When a pool cleaner meets a wall or step, something ahead of its body must roll along it and steer the head away. This wheel does so, turning freely on the sloping neck.

- Neck: 37 mm tube, between a collar 47 mm across and a shoulder 48 mm across, 56.5 mm apart. Both are fixed, so the wheel can't slide on from the end.
- A nut, fitted afterwards, has a skirt with a 48.4 mm bore that reaches 3.5 mm past the shoulder toward the collar.
- Rim at least 150 mm from the neck's axis, to touch first, and at most 220 mm.
- Load: 35 N on the rim, parallel to the neck.
- Must not come off or jam in use; fitted by the owner by hand.
- Water-lubricated, in chlorine and sun.
- 30,000 a year.

Since the wheel can't slide on, its hub is open on one side and clips over the tube. The opening is 33 mm for a 37 mm tube, so the hub has to spread by up to 4 mm. PP bears that flexing and is cheap and light. Plain PP turns brittle in the sun, so it must be a UV-stabilised grade.

Once on, the hub's top stands inside the nut's skirt, with less than 1 mm to spare a side, so it can't open far enough to leave. The hub is 55.5 mm long, which leaves it just under 1 mm of end play. If a push on the rim tilts the wheel toward its open side, collar and shoulder stop it after about 1.5 degrees. The bore has 0.3 mm of play a side.

The wheel is 368 mm across. Its rim is a channel 8 × 16 mm with 2 mm walls, joined by two rings and swept spokes 2.6 mm thick. Five deeper webs carry the hub, all clear of its opening, which leaves a wide cell for the tube's end during fitting. The rim above that cell is the weakest place and needs a load test. The mould pulls straight.

The part in CadQuery (millimetres):

```python
"""Deflector wheel. Its z runs up the neck from the underside of the rim, 28 mm above the collar.

Sizes that end in _S are places along the neck; only the differences between them matter here.
"""

import math
import cadquery as cq

PLAY = 0.3
DRAFT = 0.7
SLOPE = math.tan(math.radians(DRAFT))
TUBE_R = 18.5
STOP_S = 329
STOP_T = 3
SHOULDER_S = 388.5
WHEEL_R, WHEEL_S, RIM_H, RIM_W, RIM_WALL = 184, 360, 16, 8, 2
WEB_T, WEB_H, HUB_WEB_H = 2.6, 14, 22  # the inner ring and the spokes inside it are deeper
WHEEL_RINGS = [82, 134]
SPOKES, SPOKE_SWEEP = 12, 20
HUB_SPOKES = [90, 135, 180, 225, 270]  # the wide cell between the last and the first lets the tube's end through
HUB_WALL, HUB_GAP, GUSSET_R = 4.7, 33, 40
HUB_PLAY = 1  # between the hub's top and the shoulder's rim
HUB_LOW, HUB_HIGH = STOP_S + STOP_T - WHEEL_S, SHOULDER_S - HUB_PLAY - WHEEL_S


def polar(radius, angle):
    return radius * math.cos(math.radians(angle)), radius * math.sin(math.radians(angle))


def spoke(inner, outer):
    """A swept web between two rings, thinner below."""
    thin = WEB_T / 2 - SLOPE * WEB_H
    path = (
        cq.Workplane("XY")
        .moveTo(inner - 1, 0)
        .threePointArc(polar((inner + outer) / 2, SPOKE_SWEEP * 0.3), polar(outer + 1, SPOKE_SWEEP))
    )
    along = path.val().tangentAt(0)
    start = cq.Plane(origin=(inner - 1, 0, 0), xDir=cq.Vector(0, 0, 1).cross(along), normal=along)
    web = (
        cq.Workplane(start)
        .polyline([(-thin, RIM_H - WEB_H), (thin, RIM_H - WEB_H), (WEB_T / 2, RIM_H), (-WEB_T / 2, RIM_H)])
        .close()
        .sweep(path)
    )
    return web.intersect(cq.Workplane("XY").circle(outer).circle(inner).extrude(RIM_H + 1))


def hub_gap():
    """The hub's open side. It is narrowest at the lower end, where the nut doesn't hold it."""
    narrow, wide = HUB_GAP / 2, HUB_GAP / 2 + SLOPE * (HUB_HIGH - HUB_LOW)
    return (
        cq.Workplane("YZ")
        .polyline([(-narrow, HUB_LOW), (narrow, HUB_LOW), (wide, HUB_HIGH), (-wide, HUB_HIGH)])
        .close()
        .extrude(GUSSET_R)
    )


def turned(points):
    """A ring about z with the given (radius, z) profile."""
    return cq.Workplane("XZ").polyline(points).close().revolve(360, (0, 0), (0, 1))


bore_r, low, high = TUBE_R + PLAY, HUB_LOW, HUB_HIGH
hub_r, web_z, lean, rim_r = bore_r + HUB_WALL, RIM_H - HUB_WEB_H + 0.5, SLOPE * RIM_H, WHEEL_R - RIM_W

thin = WEB_T / 2 - SLOPE * (RIM_H - low)
gusset_section = (
    cq.Workplane("YZ")
    .polyline([(-thin, low), (thin, low), (WEB_T / 2, RIM_H), (-WEB_T / 2, RIM_H)])
    .close()
    .extrude(WHEEL_R)
)
gusset = (
    cq.Workplane("XZ")
    .polyline([(bore_r + 1, low + 2), (hub_r + 1, low + 2), (GUSSET_R, web_z), (WHEEL_RINGS[0], web_z), (WHEEL_RINGS[0], RIM_H), (bore_r + 1, RIM_H)])
    .close()
    .extrude(WEB_T, both=True)
    .intersect(gusset_section)
)

wheel = turned(
    [(bore_r + 0.45, low), (hub_r - 0.45, low), (hub_r, RIM_H), (hub_r - 0.15, high), (bore_r + 0.15, high), (bore_r, RIM_H)]
).cut(hub_gap())
# the rim is a channel, open below
wheel = wheel.union(turned(
    [(rim_r + lean, 0), (rim_r + RIM_WALL, 0), (rim_r + RIM_WALL + lean, RIM_H - RIM_WALL), (WHEEL_R - RIM_WALL - lean, RIM_H - RIM_WALL),
     (WHEEL_R - RIM_WALL, 0), (WHEEL_R - lean, 0), (WHEEL_R, RIM_H), (rim_r, RIM_H)]
))
for r, depth in zip(WHEEL_RINGS, (HUB_WEB_H, WEB_H)):
    thin = WEB_T / 2 - SLOPE * depth
    wheel = wheel.union(turned(
        [(r - thin, RIM_H - depth), (r + thin, RIM_H - depth), (r + WEB_T / 2, RIM_H), (r - WEB_T / 2, RIM_H)]
    ))
for angle in HUB_SPOKES:
    wheel = wheel.union(gusset.rotate((0, 0, 0), (0, 0, 1), angle))

inner_spoke = spoke(*WHEEL_RINGS)
outer_spoke = spoke(WHEEL_RINGS[1], rim_r + RIM_WALL / 2)
for i in range(SPOKES):
    angle = 360 / SPOKES * i
    wheel = wheel.union(inner_spoke.rotate((0, 0, 0), (0, 0, 1), angle + 180 / SPOKES / 2))
    wheel = wheel.union(outer_spoke.rotate((0, 0, 0), (0, 0, 1), angle + 180 / SPOKES))

result = wheel
```
